Two of these carry the six rollers of a tube pump between them, one at each end, and turn with the shaft at 600 rpm; that makes 400 a year. About the shaft's axis, each is pressed on a 12.03 mm seat against a 14 mm shoulder, and a 2.5 mm cross pin, 16 long and 1.8 mm from that shoulder, gives its angle. The roller bearings stand on a 24 mm circle: 9 mm outside, 3 wide, with a flange of 10.2 x 0.6 on the side away from the rollers, and their outer rings must be free to slide. The 6 mm rollers go in after both discs are on the shaft. The end plate's recess is 37 mm across, and leaking reagent may reach the part.

Six bearings between a 12 mm bore and a 37 mm recess leave little metal, so the 36 mm outside diameter is chosen to share it out: 1.5 mm remains both inside and outside each seat, and 3 mm between neighbours.

The rim is 2.2 mm thick, 0.2 less than the bearing behind its flange. A press fit needs more length than that, so a hub, 14.6 mm across and 4 long, carries it on. The hub still clears the rollers by 1.7 mm. A slot 2.55 wide and 3.4 deep across its end drops over the cross pin and fixes the angle.

The part is turned from stainless 303, with hub, rim and bore in one chucking so that they run true. The six seats are then reamed in a jig that locates on bore and slot. At 9.02 mm they let the outer rings slide, and a 6 mm roller passes through them.

The part in CadQuery (millimetres):

```python
"""Rotor disc."""

import math
import cadquery as cq

LEAD_IN = 0.5
GRIP = 0.02
DISC_D = 36
DISC_T = 2.2
DISC_BORE = 12
DISC_HUB = 14.6
DISC_HUB_L = 4
KEY_D = 2.5
KEY_PLAY = 0.05
KEY_SLOT = 3.4
ROLLERS = 6
ROLLER_CIRCLE = 24
RACE_D = 9
RACE_SEAT = RACE_D + GRIP
ROLLER_AT = [(ROLLER_CIRCLE / 2 * math.sin(2 * math.pi * k / ROLLERS), ROLLER_CIRCLE / 2 * math.cos(2 * math.pi * k / ROLLERS)) for k in range(ROLLERS)]


disc = (
    cq.Workplane("XY")
    .circle(DISC_D / 2)
    .extrude(-DISC_T)
    .union(cq.Workplane("XY").circle(DISC_HUB / 2).extrude(DISC_HUB_L))
    .faces(">Z")
    .workplane(origin=(0, 0, 0))
    .hole(DISC_BORE)
)
disc = disc.faces(">Z").edges(cq.selectors.RadiusNthSelector(0)).chamfer(LEAD_IN)
disc = (
    disc.faces(">Z")
    .workplane(origin=(0, 0, 0))
    .rect(DISC_D, KEY_D + KEY_PLAY)
    .cutBlind(-KEY_SLOT)
)
disc = disc.faces("<Z").workplane(origin=(0, 0, 0)).pushPoints(ROLLER_AT).hole(RACE_SEAT)
disc = disc.faces("<Z").edges(cq.selectors.RadiusNthSelector(0)).chamfer(0.2)

result = disc
```
